A spring balancer takes weight off a robot's shoulder. Three nested coil springs push on this part, and a rod pulls it against them. 3,000 are needed each year.

- Datum: the plane on which the outer spring ends. "Ahead" is toward the springs.
- Outer spring: 278 outside, 230 inside, ends at 0.
- Middle spring: 216 outside, 176 inside, ends 8 mm ahead.
- Inner spring: 162 outside, 130 inside, ends 16 mm ahead.
- Each spring must stay centred.
- The rod comes from ahead. It is 55 mm in diameter and ends at 0, with four M10 threads on a 32 mm circle in its end.
- The springs press with 33 kN together at full stroke, and the stroke repeats at every cycle.
- The housing's bore is 286 mm, and the part must not rub on it.
- Behind the datum there are 25 mm of room, and more within a central 120 mm opening. Ahead there are 58 mm.

Three springs that end at three heights ask for a stepped disc. I make the steps 228, 174 and 128 mm in diameter, 2 mm under each spring's bore, so each step centres one spring, and the first two carry the next spring on top. The rim is 280 mm, which supports the whole outer spring and stays 3 mm off the housing.

The steps also put thickness where bending is greatest. The springs press at a mean radius of about 105 mm and the screws hold at 16, so 33 kN × 89 mm/π = 930 N m bends the disc across a diameter. On a section of some 38,000 mm³ that is about 25 MPa, low for ductile iron under repeated load. The back slopes from 20 mm behind the datum at the middle to 12 at the rim, to save weight.

The rod sits in a bore 55 wide and 26 deep. Four 11 mm holes take M10 screws from behind, each carrying about 8 kN. The blank is sand cast, then turned on both sides.

The model, in build123d:

```python
"""Piston. The datum, on which the outer spring ends, lies at z = -628, and z points ahead."""

import math
from typing import NamedTuple
from build123d import *

X, Y, Z = Vector(1, 0, 0), Vector(0, 1, 0), Vector(0, 0, 1)
LEAD_IN = 0.5
PITCH = {3: 0.5, 4: 0.7, 5: 0.8, 6: 1, 8: 1.25, 10: 1.5, 12: 1.75, 16: 2, 20: 1.5, 24: 3, 13.157: 1.337, 20.955: 1.814}
CLEARANCE = {3: 3.4, 4: 4.5, 5: 5.5, 6: 6.6, 8: 9, 10: 11, 12: 13.5, 16: 17.5}  # ISO 273, medium
COUNTERBORE = {5: 10, 6: 11, 8: 15, 10: 18, 12: 20}
WASHER = {8: (8.4, 13, 1.5), 12: (13, 19, 1.5), 16: (17, 25, 3)}  # hardened: bore, outside, thickness


def polar(r, angle, centre=(0, 0)):
    return centre[0] + r * math.cos(math.radians(angle)), centre[1] + r * math.sin(math.radians(angle))


def ring(pcd, count, start=0, centre=(0, 0)):
    return [polar(pcd / 2, start + 360 * k / count, centre) for k in range(count)]


def bearing_of(a, b):
    return math.degrees(math.atan2(b[1] - a[1], b[0] - a[0]))


def at_z(z, spots=((0, 0),)):
    return [Vector(x, y, z) for x, y in spots]


def on(point, out=Z, x_dir=None):
    """The place of a piece whose z points along out."""
    return Location(Plane(point, x_dir or (Y if abs(out.X) > 0.9 else X - out * out.X), out))


def moved(place, point):
    return (place * Pos(point)).position


def aimed(place, way):
    return moved(place, way) - place.position


class Holes(NamedTuple):
    """Like holes: mouths, the way out of them, diameter and depth."""
    spots: list
    out: Vector
    d: float
    depth: float
    kind: str = "drill"  # drill, tap or ream
    blind: bool = False
    point: float = 0.182  # the length of the drill's point, in diameters

    @property
    def drill(self):
        return {"tap": round(self.d - PITCH.get(self.d, 0), 1), "ream": round(self.d - 0.2, 1)}.get(self.kind, self.d)

    @property
    def drilled(self):
        return self.depth + self.blind * {"tap": 3 * PITCH.get(self.d, 0), "ream": 0.6}.get(self.kind, 0)

    @property
    def from_behind(self):
        return self._replace(spots=[p - self.out * self.depth for p in self.spots], out=-self.out)

    def placed(self, place):
        return self._replace(spots=[moved(place, p) for p in self.spots], out=aimed(place, self.out))

    @property
    def threads(self):
        return [{"male": False, "d": self.d, "pitch": PITCH[self.d], "from": p, "to": p - self.out * self.depth} for p in self.spots]


class Seats(NamedTuple):
    """Like bores with a flat floor: the floors' centres, the way out, diameter, depth and the chamfer at the mouth."""
    spots: list
    out: Vector
    d: float
    depth: float
    lead: float = LEAD_IN


class Bolts(NamedTuple):
    """A set of cap screws: spots on the tapped face, the way to the heads, size and the thickness clamped."""
    spots: list
    out: Vector
    d: int
    length: int
    grip: float
    washers: bool = False

    @property
    def under_head(self):
        return self.grip + (WASHER[self.d][2] if self.washers else 0)

    def lifted(self, height):
        return [p + self.out * height for p in self.spots]

    placed = Holes.placed

    def tapped(self, through=0):
        return Holes(self.spots, self.out, self.d, through or math.ceil(self.length - self.under_head + 2 * PITCH[self.d]), "tap", not through)

    def clear(self, top=None, bottom=0):
        return Holes(self.lifted(top or self.grip), self.out, CLEARANCE[self.d], (top or self.grip) - bottom)

    def sunk(self, depth):
        return Seats(self.lifted(self.grip), self.out, COUNTERBORE[self.d], depth, 0)


class Spring(NamedTuple):
    """A coil spring with closed and ground ends, and the height of the piston's step that it stands on."""
    wire: float
    outside: float
    coils: float
    free: float
    step: float
    hand: str

    @property
    def bore(self):
        return self.outside - 2 * self.wire

    @property
    def fitted(self):
        return SPRING_ROOM - self.step


SHOULDER = (320, 780)
POSE = {1: 0, 2: -2, 3: 17, 4: 0, 5: 75, 6: -60}
TRUNNION = (-410, 680)
EYE_R = 215
EYE_POSED = polar(EYE_R, bearing_of(SHOULDER, TRUNNION) - POSE[2], SHOULDER)
EYE_Z = math.dist(TRUNNION, EYE_POSED)
SPRING_SEAT = 372
ROD_D = 55
ROD_REAR = -628
SPRINGS = {"outer": Spring(24, 278, 7, 735, 0, "right"), "middle": Spring(20, 216, 9, 690, 8, "left"), "inner": Spring(16, 162, 11, 615, 16, "right")}
SPRING_ROOM = round(SPRING_SEAT - EYE_Z - ROD_REAR, 2)
SPRING_PLAY = 2
PISTON_BOSS = 26
PISTON_LEVELS = [ROD_REAR + spring.step for spring in SPRINGS.values()] + [ROD_REAR + PISTON_BOSS]
PISTON = [(0, ROD_REAR - 20), (120, ROD_REAR - 20), (280, ROD_REAR - 12), (280, ROD_REAR, 1),
          *((spring.bore - SPRING_PLAY, *level) for spring, low, high in zip(SPRINGS.values(), PISTON_LEVELS, PISTON_LEVELS[1:]) for level in ((low,), (high, 2))),
          (0, PISTON_LEVELS[-1])]
PISTON_SEAT = Seats(at_z(ROD_REAR), Z, ROD_D, PISTON_BOSS, 1)
PISTON_BOLTS = Bolts(at_z(ROD_REAR, ring(32, 4, 45)), -Z, 10, 40, 20)


def broken(profile):
    """(radius, height) points of a turned profile (diameter, height, chamfer)."""
    points = [Vector(p[0] / 2, p[1]) for p in profile]
    out = []
    for k, (point, given) in enumerate(zip(points, profile)):
        cut = given[2] if len(given) > 2 else 0
        out += [point + (points[(k + way) % len(points)] - point).normalized() * cut for way in (-1, 1)] if cut else [point]
    return [(p.X, p.Y) for p in out]


def spin(sketch, axis, mode):
    radial = on(axis.position, axis.direction).x_axis.direction
    revolve(Plane(axis.position, radial, radial.cross(axis.direction)) * sketch, axis, mode=mode)


def turned(profile, axis=Axis.Z, mode=Mode.ADD):
    """Revolves (diameter, height, chamfer) points."""
    spin(Face(Wire.make_polygon(broken(profile))), axis, mode)


def drill(*groups):
    """Cuts holes; a blind one ends in the drill's point, and a reamed one has a lead-in."""
    cutters = []
    for holes in groups:
        mouth = [(holes.d + 2 * LEAD_IN, 0), (holes.d, -LEAD_IN)] if holes.kind == "ream" else [(holes.d, 0)]
        full = holes.drilled if holes.kind == "ream" else holes.depth
        end = [(holes.drill, -full), (holes.drill, -holes.drilled), (0, -holes.drilled - holes.point * holes.drill)] if holes.blind else [(0, -full)]
        with BuildPart() as cutter:
            turned(list(dict.fromkeys([(0, 0), *mouth, (holes.d, -full), *end])))
        cutters += [on(spot, holes.out) * cutter.part for spot in holes.spots]
    add(cutters, mode=Mode.SUBTRACT)


def bore(*groups):
    for seats in groups:
        mouth = [(seats.d, seats.depth - seats.lead), (seats.d + 2 * seats.lead, seats.depth)] if seats.lead else [(seats.d, seats.depth)]
        with BuildPart() as cutter:
            turned([(0, 0), (seats.d, 0), *mouth, (0, seats.depth)])
        add([on(spot, seats.out) * cutter.part for spot in seats.spots], mode=Mode.SUBTRACT)


def lathe_piece(profile, *holes, seats=()):
    with BuildPart() as piece:
        turned(profile)
        bore(*seats)
        if holes:
            drill(*holes)
    return piece.part


result = lathe_piece(PISTON, PISTON_BOLTS.clear(), seats=[PISTON_SEAT])
```
